A lifting arm rocks on a horizontal 30 mm pin and also swings sideways about a vertical axis through that pin; this part joins the pin to the post. Measured down from the pin's axis, the post offers a stop pocket from 100 to 108 mm (76 mm long, walls 37 mm apart at the middle and opening 1.85° each way), a 35 × 52 × 12 thrust ball bearing with its top at 111, in a 53 mm bore that comes down from the post's top through the pocket's walls, and two 35 mm bushes between 124 and 189, with the housing's end at 190. Inside the arm there is 38.4 mm of width, which includes a 32 × 54 × 1.5 sliding washer on each side, and a closed top 40 mm above the pin; the arm tilts up to 22°. The load is 5.9 kN downward, or 24 kN if the drive stalls. We need 80 a year for dry indoor use.

The load runs straight down, so a 52 mm collar rests on the thrust bearing and the 35 mm journal below it only guides. That makes it a turned piece, in C45. Two flats are then milled 37 mm apart on the 72 mm head. They fit the arm and also land on the pocket's walls, so no separate stop is needed.

Recesses 1 mm deep hold the washers, which stand 0.5 mm proud. That makes 38 mm in a room of 38.4, or 0.2 mm of play a side. In the 35 mm of bore that is left, 24 kN presses on the pin with 23 MPa.

The head ends 29 mm above the pin with a 7 mm bevel. At 22° of tilt its corner comes to 38 mm, under the arm's top at 40; a square corner would reach 40.4 and strike. A circlip groove just below the housing keeps the swivel from lifting out.

The part in OpenSCAD (millimetres):

```openscad
// Swivel.

$fn = 180;
eps = 0.01;

SIDES = [-1, 1];
LEAD_IN = 0.6;
POST_TOP = 560;
CAP_H = 50;
CAP_SPIGOT = 40;
PIVOT_Z = 710;
SWIVEL_D = 72;
SWIVEL_W = 37;
SWIVEL_TOP = 29;
SWIVEL_BEVEL = 7;
JOURNAL = 35;
THRUST_WASHER = [32, 54, 1.5];
WASHER_RECESS = 1;
SWIVEL_BEARING = [35, 52, 12];
SWIVEL_COLLAR = 4;
STOP_DEPTH = 8;
CAP_TOP = POST_TOP + CAP_H;
SWIVEL_FOOT = CAP_TOP - STOP_DEPTH + 1 - PIVOT_Z;
PIN_D = 30;
GROOVE_35 = [33, 1.6];  // DIN 471
SWIVEL_CLIP = POST_TOP - CAP_SPIGOT - PIVOT_Z - GROOVE_35[1] - 0.3;

// Journal with its clip groove and collar; its core runs on into the head.
module journal() {
    r = (JOURNAL - 0.05) / 2;
    groove_r = GROOVE_35[0] / 2;
    collar_r = SWIVEL_BEARING[1] / 2;
    start = SWIVEL_CLIP - 5;
    collar = SWIVEL_FOOT - SWIVEL_COLLAR;
    rotate_extrude()
        polygon([
            [0, start],
            [r - LEAD_IN, start],
            [r, start + LEAD_IN],
            [r, SWIVEL_CLIP],
            [groove_r, SWIVEL_CLIP],
            [groove_r, SWIVEL_CLIP + GROOVE_35[1]],
            [r, SWIVEL_CLIP + GROOVE_35[1]],
            [r, collar],
            [collar_r - LEAD_IN, collar],
            [collar_r, collar + LEAD_IN],
            [collar_r, SWIVEL_FOOT],
            [r, SWIVEL_FOOT],
            [r, SWIVEL_FOOT + 5],
            [0, SWIVEL_FOOT + 5]
        ]);
}

// Bevelled round head between two flats.
module head() {
    r = SWIVEL_D / 2;
    intersection() {
        rotate_extrude()
            polygon([
                [0, SWIVEL_FOOT],
                [r - LEAD_IN, SWIVEL_FOOT],
                [r, SWIVEL_FOOT + LEAD_IN],
                [r, SWIVEL_TOP - SWIVEL_BEVEL],
                [r - SWIVEL_BEVEL, SWIVEL_TOP],
                [0, SWIVEL_TOP]
            ]);
        translate([-SWIVEL_W / 2, -SWIVEL_D, SWIVEL_FOOT - 1])
            cube([SWIVEL_W, 2 * SWIVEL_D, SWIVEL_TOP - SWIVEL_FOOT + 2]);
    }
}

// Pin bore, with a lead-in and a thrust washer recess at each flat.
module pivot_bore() {
    floor_x = SWIVEL_W / 2 - WASHER_RECESS;
    rotate([0, 90, 0])
        cylinder(d = PIN_D, h = SWIVEL_W + 2, center = true);
    for (s = SIDES)
        rotate([0, s * 90, 0]) {
            translate([0, 0, floor_x])
                cylinder(d = THRUST_WASHER[1] + 0.3, h = WASHER_RECESS + 2);
            translate([0, 0, floor_x - LEAD_IN])
                cylinder(r1 = PIN_D / 2, r2 = PIN_D / 2 + LEAD_IN + eps, h = LEAD_IN + eps);
        }
}

difference() {
    union() {
        journal();
        head();
    }
    pivot_bore();
}
```
